Little finger of a bionic hand, the bone between its middle and end joints. Origin on the middle joint's axis, z to the fingertip, y to the palm; all axes run along x.

- **Below:** the first segment's fork is 7.4 mm wide. Its floor lies 8.8 mm below the joint at the back and 11 mm at the palm side. The joint turns about 90° on a bronze bush, 4.08 mm outside, 6.9 mm long.
- **Long link:** 1.5 mm thick, it comes up from the knuckle and pulls at (y, z) = (5.6, 4.4), on a 2 mm pin in two bushes of 4.08 mm outside, 2.45 mm long.
- **Short link:** 1.5 mm thick, it runs from (−2.4, 3.9) on the first segment, where a 2 mm pin crosses the whole fork, to (5.6, 23.6) on the tip, through your part.
- **Above:** the tip's lugs, 6.9 mm wide, turn about 66° on a 2 mm pin at (0, 22). The pin is 12 mm long, with one end knurled to 2.1 mm.

A 10 N push at the fingertip puts about 100 N into the long link. Keep it within 16 mm of width and as light as you can. 200 a year, used dry.

A link has to run through a segment 14.2 mm wide, from its back to its palm side, and the segment must be light. A cutter can't reach such a tunnel in one piece, so I print it in PA12 powder and ream the holes afterwards.

The lower end is a tongue 6.9 mm wide, which leaves 0.25 mm each side in the fork. It is rounded to 3.1 mm about the joint and 3.3 mm about the pull pin, so that it folds in above the fork's floor. A 2 mm slot down the middle gives both links 0.25 mm each side.

Nylon would wear under a bare 2 mm pin, so both lower holes are reamed to 4 mm for the bushes. The pull's 100 N then spreads over 4 × 4.9 mm, about 5 MPa.

The upper end is a fork 7.4 mm wide with a round floor at z = 17.2. Toward the palm it is cut deeper, to z = 13.5, because the tip's lugs fold in there. The tip's pin has a 2 mm reamed hole, in which its knurled end grips.

CAD program (build123d, mm):

```python
"""Short middle segment. Origin on the mid joint."""

import math
from bisect import bisect
from collections import namedtuple
from itertools import accumulate
from build123d import *

Size = namedtuple("Size", "first arch window screw middle fork tip")
SIZES = {
    "short": Size(first=42, arch=19.6, window=33, screw=31, middle=22, fork=17.2, tip="small"),
    "medium": Size(first=46.5, arch=22.6, window=38.3, screw=33.6, middle=24.5, fork=18.7, tip="large"),
    "long": Size(first=49, arch=22.6, window=42.2, screw=33.8, middle=26.5, fork=19, tip="large"),
}
LUG_ROOM_Y = {"short": -2.3, "medium": -1.6, "long": -1.6}  # back wall of the room for the tip's lugs, from the joints' line
RUN, PRESS, BOND = 0.03, 0.03, 0.02  # off a shaft that runs, onto one that is pressed, room for retaining compound
NYLON_PRESS = 0.08
PIN = 2
PIVOT = 3
JOINT_Y = -2.3  # mid and tip joints, from the finger's middle line; here they lie at y = 0, and that line at y = 2.3
PULL = (5.6, 4.4)  # long link on the middle segment, from the mid joint
STAY = (-2.4, 3.9)  # short link on the first segment, from the mid joint
FORK, TONGUE, TONGUE_SLOT, TONGUE_R = 7.4, 6.9, 2, 3.1
Bush = namedtuple("Bush", "bore d length tight")
BUSHES = {"pivot": Bush(PIVOT, 4.5, 3.6, PRESS), "joint": Bush(PIN, 4, TONGUE, NYLON_PRESS), "pull": Bush(PIN + BOND, 4, (TONGUE - TONGUE_SLOT) / 2, NYLON_PRESS),
          "tip": Bush(PIN + RUN, 3, TONGUE, NYLON_PRESS), "screw": Bush(3, 5.5, 2, PRESS)}
THREADS = {1.6: (0.35, 1.8, 3, 1.6, 1.5), 2: (0.4, 2.2, 3.8, 2, 1.5), 3: (0.5, 3.4, 5.5, 3, 2.5), 4: (0.7, 4.5, 7, 4, 3), 8: (1, 9, 13, 8, 6)}
X, Y, Z = Vector(1, 0, 0), Vector(0, 1, 0), Vector(0, 0, 1)
CUT, KEEP = Mode.SUBTRACT, Mode.INTERSECT
LYING = Plane(origin=(0, 0, 0), x_dir=Z, z_dir=Y)  # rows run along z, across x, high in y
Bore = namedtuple("Bore", "at along d depth kind seat lead", defaults=("drill", 0, 0))


def plus(a, b):
    return (a[0] + b[0], a[1] + b[1])


def outline(corners):
    """A face through corners (a, b) or (a, b, radius)."""
    points, runs = [Vector(c[0], c[1]) for c in corners], []
    for i, c in enumerate(corners):
        here = points[i]
        back, on = (points[i - 1] - here).normalized(), (points[(i + 1) % len(points)] - here).normalized()
        radius, half = c[2] if len(c) > 2 else 0, math.radians(back.get_angle(on)) / 2
        reach = radius / math.tan(half)
        runs.append((here + back * reach, here + (back + on).normalized() * (radius / math.sin(half) - radius), here + on * reach) if radius else (here,))
    edges = []
    for run, following in zip(runs, runs[1:] + runs[:1]):
        edges += [Edge.make_three_point_arc(*run)] if len(run) > 1 else []
        edges += [Edge.make_line(run[-1], following[0])] if (run[-1] - following[0]).length > 1e-6 else []
    return Face(Wire(edges))


def belt(wheels):
    """The face inside a belt that runs anticlockwise round wheels (a, b, radius); a negative radius presses it in."""
    spans = []
    for (x0, y0, r0), (x1, y1, r1) in zip(wheels, wheels[1:] + wheels[:1]):
        normal = math.atan2(y1 - y0, x1 - x0) - math.acos((r0 - r1) / math.hypot(x1 - x0, y1 - y0))
        spans.append(normal)
    rim = lambda wheel, a: Vector(wheel[0] + wheel[2] * math.cos(a), wheel[1] + wheel[2] * math.sin(a))
    edges = []
    for i, wheel in enumerate(wheels):
        start, end = spans[i - 1], spans[i]
        sweep = (end - start) % math.tau if wheel[2] > 0 else -((start - end) % math.tau)
        edges += [Edge.make_three_point_arc(rim(wheel, start), rim(wheel, start + sweep / 2), rim(wheel, end)), Edge.make_line(rim(wheel, end), rim(wheels[(i + 1) % len(wheels)], end))]
    return Face(Wire(edges))


def panel(a0, a1, b0, b1, radius=0):
    return outline([(a0, b0, radius), (a1, b0, radius), (a1, b1, radius), (a0, b1, radius)])


def along_x(face, x0, x1, mode=Mode.ADD, frame=Location()):
    """Extrudes a face drawn in (y, z)."""
    extrude(frame * Plane.YZ.offset(x0).location * face, x1 - x0, dir=(frame * Plane.YZ.location).z_axis.direction, mode=mode)


def along_y(face, y0, y1, mode=Mode.ADD):
    """Extrudes a face drawn in (x, z)."""
    extrude(Plane.XZ.offset(-y0) * face, y1 - y0, dir=Y, mode=mode)


def spun(corners, place=Location(), mode=Mode.ADD):
    """Revolves a half section (radius, z)."""
    revolve(place * Plane.XZ.location * outline(corners), place.z_axis, mode=mode)


def pointing(at, way):
    return Plane(origin=at, z_dir=way).location


def bore(holes):
    for h in holes:
        r, tip = h.d / 2, [(0, h.depth + 0.3 * h.d * (h.kind == "point"))]
        mouth = [(0, -12), (h.seat / 2, -12), (h.seat / 2, 0)] if h.seat else [(0, -0.2), (r + h.lead, -0.2)]
        mouth += [(r + h.lead, 0), (r, h.lead)] if h.lead else [(r, 0)] if h.seat else []
        if h.kind == "tap":  # the pilot runs on under the thread
            pitch = THREADS[h.d][0]
            tip = [(r - pitch / 2, h.depth), (r - pitch / 2, h.depth + 1.6 * pitch), (0, h.depth + 1.6 * pitch)]
        spun([*mouth, (r, h.depth), *tip], pointing(h.at, h.along), CUT)


def section(x, y0, y1, z0, z1, n, mid, side, spans=12):
    """The outline across X at x: y0 to y1 wide at height mid, z0 to z1 high. n: 2 an ellipse, 6 nearly square."""
    y, half, edges = (y0 + y1) / 2, (y1 - y0) / 2, []
    for high in (z1 - mid, z0 - mid):
        turns = [k * math.pi / 400 for k in range(401)]
        rise = [abs(math.sin(t)) ** (2 / n) if 0 < k < 400 else 0 for k, t in enumerate(turns)]
        fine = [Vector(x, y + half * math.copysign(abs(math.cos(t)) ** (2 / n), math.cos(t)), mid + high * r) for t, r in zip(turns, rise)]
        run = [0, *accumulate((b - a).length for a, b in zip(fine, fine[1:]))]
        spots = [(bisect(run, s := run[-1] * k / spans) - 1, s) for k in range(1, spans)]
        points = [fine[0], *(fine[i] + (fine[i + 1] - fine[i]) * ((s - run[i]) / (run[i + 1] - run[i])) for i, s in spots), fine[-1]]
        ways = [Vector(0, 0, way * high).normalized() * (run[-1] / spans) for way in (1, -1)]
        edges.append(Edge.make_spline(points, ways, parameters=list(range(spans + 1)), scale=False))
    return Wire([edges[side < 0], Edge.make_line((x, y0, mid), (x, y1, mid))] if side else edges)


def even(rows, count):
    """Rows at even steps, on curves that pass through the given ones and never overshoot them."""
    steps = [math.hypot(b[0] - a[0], max(abs(v - u) for u, v in zip(a[1:5], b[1:5]))) for a, b in zip(rows, rows[1:])]
    rates = [[(v - u) / h for u, v in zip(a, b)] for a, b, h in zip(rows, rows[1:], steps)]
    slopes = [rates[0], *([2 * p * q / (p + q) if p * q > 0 else 0 for p, q in zip(a, b)] for a, b in zip(rates, rates[1:])), rates[-1]]
    out = []
    for i in range(count):
        s, k = i * sum(steps) / (count - 1), 0
        while k < len(steps) - 1 and s > steps[k]:
            s, k = s - steps[k], k + 1
        t, h = s / steps[k], steps[k]
        out.append([(1 + 2 * t) * (1 - t) ** 2 * a + t * (1 - t) ** 2 * h * p + t * t * (3 - 2 * t) * b + t * t * (t - 1) * h * q
                    for a, b, p, q in zip(rows[k], rows[k + 1], slopes[k], slopes[k + 1])])
    return out


def skin(rows, at, side=0, count=12, spans=12):
    """A smooth solid through rows (along, across from, across to, high from, high to, fullness, widest line); side keeps one half."""
    return Solid.make_loft([at * section(*row, side, spans) for row in even(rows, count)])


def middle_holes(size):
    return [*(Bore((TONGUE / 2, *at), -X, BUSHES[kind].d, TONGUE, "ream", lead=0.15) for kind, at in (("joint", (0, 0)), ("pull", PULL))), Bore((7, 0, SIZES[size].middle), -X, PIN, 14, "ream")]


size = "short"
drilled = True

s, top = SIZES[size], SIZES[size].middle
rows = [(6, 7.1, 7), (10.5, 7.1, 7), (top - 7, 6.5, 6.6), (top, 6.8, 6.6), (top + 4, 6.8, 6.5)]
with BuildPart() as segment:
    add(skin([(z, -wide, wide, -JOINT_Y - deep, -JOINT_Y + deep, 2.6, -JOINT_Y) for z, wide, deep in rows], LYING, count=8))
    along_x(outline([(-6, 7), (0.5, 10.2, 10), (10, 12.8), (10, top - 6.5), (2.8, top + 2.8, 3), (-3.4, top + 2.8, 2), (-6, top - 1)]), -10, 10, KEEP)
    tongue = belt([(0, 0, TONGUE_R), (*PULL, TONGUE_R + 0.2), (7.6, 12.6, 1), (-2.9, 9.6, 1.5), (*plus(STAY, (-1.5, 0.9)), -3)])
    along_x(tongue, -TONGUE / 2, TONGUE / 2)
    along_y(panel(-FORK / 2, FORK / 2, s.fork, 40, FORK / 2 - 0.2), -10, 12, CUT)
    along_x(outline([(LUG_ROOM_Y[size], top), (LUG_ROOM_Y[size], top - 8.5, 1.5), (10, top - 8.5), (10, top)]), -FORK / 2, FORK / 2, CUT)
    tunnel = [(-7, -4), (10, -4), (10, 7.6), (4.2, 7.6), (6.6, top - 4), (-1.7, top - 4), (-3.9, 9.4), (-7, 9.4)]
    along_x(outline(tunnel), -TONGUE_SLOT / 2, TONGUE_SLOT / 2, CUT)
    bore(middle_holes(size) if drilled else [])

result = segment.part
```
